A mower's blade hub hangs on this vertical shaft, which turns at 1740 rpm. Heights count up from the hub's lower face. The hub has a 32 mm bore, 26 mm long; a 5 mm collar follows, then two 6206 bearings (30 × 62 × 16 mm) at 31 to 47 and 131 to 147 mm with a spacer between, and an end washer with an M10 bolt on top. The belt drives the hub, and the blade bar is bolted to it, so torque bypasses the shaft. The bar has a 68 mm bore and its underside is 6 mm below the hub. Belt pull is 1.2 kN at 39 mm; a lost blade leaves 6 kN turning 14 mm below the hub. It is used in dust and wet; 300 a year.

A lost blade is the case that counts: 6 kN acts 53 mm below the middle of the lower bearing, which makes 318 N m. On the 30 mm journal that is 120 MPa, which C45 carries. The belt's pull lies level with that bearing and adds little.

Everything on the shaft is clamped by one bolt. A 44 mm head under the hub is the fixed end, and the M10 thread in the top, 24 mm deep, pulls washer, rings, spacer, collar and hub down against it. The shaft stops 1 mm below the top of the upper ring, so the washer bears on the ring. The head is 5 mm high and stays inside the bar's bore, out of the stubble.

The hub's seat is 32.04 mm for a press fit, and the journal 30.012 mm, as the inner rings turn with it. The step between them lets the hub pass freely over the journal before it meets its seat. All of it is turned from bar, and the journal is then ground, as its m5 fit leaves only 0.009 mm between the limits.

The model, in build123d:

```python
"""Spindle shaft. Its end bolt clamps hub, collar, inner rings and spacer against the head.

The hub's lower face is at z = -78 in the solid, and at 124 in the heights among the constants.
"""

from build123d import *

PITCH = {3: 0.5, 4: 0.7, 5: 0.8, 6: 1, 8: 1.25, 10: 1.5, 12: 1.75, 16: 2, 20: 2.5}
LEAD = 0.5  # lead-in chamfer
B6206 = (30, 62, 16)
DECK_Z = 205
DECK_T = 3
DECK_UNDER = DECK_Z - DECK_T
BEARING_Z = (155, 255)
SHAFT_HEAD, SHAFT_SEAT, SHAFT_PRESS = (44, 5), 32, (0.04, 0.012)  # pressed into the hub and, m5, into the bearings
HUB_Z = (128, 182)
HUB_PILOT = (68, 4)
HUB_POCKET = (164, 150)


def outline(points, radii=()):
    """A polygon; radii maps a point's number to the radius that rounds it."""
    with BuildSketch() as sketch:
        area = sum(a[0] * b[1] - a[1] * b[0] for a, b in zip(points, [*points[1:], points[0]]))
        Polygon(*(points if area > 0 else points[::-1]), align=None)
        for k, r in dict(radii).items():
            fillet(sketch.vertices().sort_by_distance((*points[k], 0))[0], r)
    return sketch.sketch


def turned(half, radii=()):
    """The half section (radius, height) of a round piece, ready to revolve about z."""
    return Plane.XZ * outline(half, radii)


def lowered(half):
    return turned([(r, z - DECK_UNDER) for r, z in half])


HUB_NOSE = HUB_Z[0] - HUB_PILOT[1]


def tapped_hole(d, depth):
    core = (d - PITCH[d]) / 2
    with BuildPart() as hole:
        revolve(turned([(0, 0), (d / 2, 0), (d / 2, depth), (core, depth), (core, depth + 5), (0, depth + 5 + 0.6 * core)]), Axis.Z)
    return hole.part


SHAFT_TOP = BEARING_Z[1] + B6206[2] - 1


def spindle_shaft_blank():
    head, under, seat, r, step = SHAFT_HEAD[0] / 2, HUB_NOSE - SHAFT_HEAD[1], (SHAFT_SEAT + SHAFT_PRESS[0]) / 2, (B6206[0] + SHAFT_PRESS[1]) / 2, HUB_POCKET[1] - 1
    with BuildPart() as shaft:
        revolve(lowered([(0, under), (head - LEAD, under), (head, under + LEAD), (head, HUB_NOSE), (seat, HUB_NOSE), (seat, step - 2), (r, step), (r, SHAFT_TOP - 1), (r - 1, SHAFT_TOP), (0, SHAFT_TOP)]), Axis.Z)
    return shaft.part


def stand(at, up=(0, 0, 1), ahead=None):
    return Location(Plane(at, x_dir=ahead or ((0, 1, 0) if up[0] else (1, 0, 0)), z_dir=up))


def under(x, y, z):
    return stand((x, y, z), (0, 0, -1))


with BuildPart() as shaft:
    add(spindle_shaft_blank())
    with Locations(under(0, 0, SHAFT_TOP - DECK_UNDER)):
        add(tapped_hole(10, 24), mode=Mode.SUBTRACT)

result = shaft.part
```
